Inside each shuttle backrest, a stiff panel must back a foam pad and give its stretched cover something to be stapled to. The finished pad is 926 x 230 mm at its rear face with 55 mm corners, and its sides taper inward by 3° toward the rider; from its centre, two steel posts stand at x = ±400 mm and offer 4.8 mm tapping screws at y = ±65 that reach 10.5 mm into the panel. Three riders lean back with 200 N each, and the yearly need is 300.

Staples and wood screws both point to plywood, routed to outline. Its thickness follows from the screws: 12 mm holds all 10.5 mm of thread without a point reaching the foam.

The load of 600 N over the 800 mm between posts makes 60 Nm. The full 229 mm height at 12 mm thick sees 11 MPa, which plywood carries. It will bow by roughly 15 mm, and I accept that in a padded back.

The board is 924.7 x 228.7 mm with 54.4 mm corners. That is 0.63 mm smaller all round than the pad's rear face, so its square edge stays inside the 3° taper and does not press a ridge into the cover. Four 3.4 mm pilot holes place the screws and keep them from splitting the plies.

CAD program (build123d, mm):

```python
"""Backrest board."""

from math import radians, sin, tan
from build123d import *

SIDES = (1, -1)  # left, right
WOOD_PILOT = 3.4
RUNNER_X = 400
BACKREST = (926, 230, 78)
BOARD_T = 12
BACKREST_AT = 395
BACK_SCREWS = (330, 460)


def blends(corners):
    """Start, middle and end of the arc that rounds each corner (u, v, radius) of a closed outline."""
    points, arcs = [Vector(c[0], c[1]) for c in corners], []
    for k, p in enumerate(points):
        a, b = (points[k - 1] - p).normalized(), (points[(k + 1) % len(points)] - p).normalized()
        r, half = (*corners[k], 0)[2], radians(a.get_angle(b)) / 2
        arcs.append((p + a * (r / tan(half)), p + (a + b).normalized() * (r / sin(half) - r), p + b * (r / tan(half))) if r else (p, p, p))
    return arcs


def ring(arcs):
    edges = []
    for (a, m, b), following in zip(arcs, arcs[1:] + arcs[:1]):
        if (a - b).length > 1e-6:
            edges.append(Edge.make_three_point_arc(a, m, b))
        if (b - following[0]).length > 1e-6:
            edges.append(Edge.make_line(b, following[0]))
    return Wire(edges)


def outline(corners):
    """A sketch on XY through corners (u, v) or (u, v, radius)."""
    corners = list(corners)
    clockwise = sum(a[0] * b[1] - a[1] * b[0] for a, b in zip(corners, corners[1:] + corners[:1])) < 0
    return Face(ring(blends(corners[::-1] if clockwise else corners)))


def oblong(u0, u1, v0, v1, r=0):
    return [(u0, v0, r), (u1, v0, r), (u1, v1, r), (u0, v1, r)]


def plate(corners, t, holes=(), windows=()):
    """A flat piece on XY with holes (x, y, d) and windows."""
    with BuildPart() as piece:
        with BuildSketch():
            add(outline(corners))
            for window in windows:
                add(outline(window), mode=Mode.SUBTRACT)
            for x, y, d in holes:
                with Locations((x, y)):
                    Circle(d / 2, mode=Mode.SUBTRACT)
        extrude(amount=t)
    return piece.part


size = BACKREST
holes = [v - BACKREST_AT for v in BACK_SCREWS]

inset = BOARD_T * tan(radians(3))
w, length = size[0] / 2 - inset, size[1] / 2 - inset

result = plate(oblong(-w, w, -length, length, 55 - inset), BOARD_T, [(s * RUNNER_X, y, WOOD_PILOT) for s in SIDES for y in holes])
```
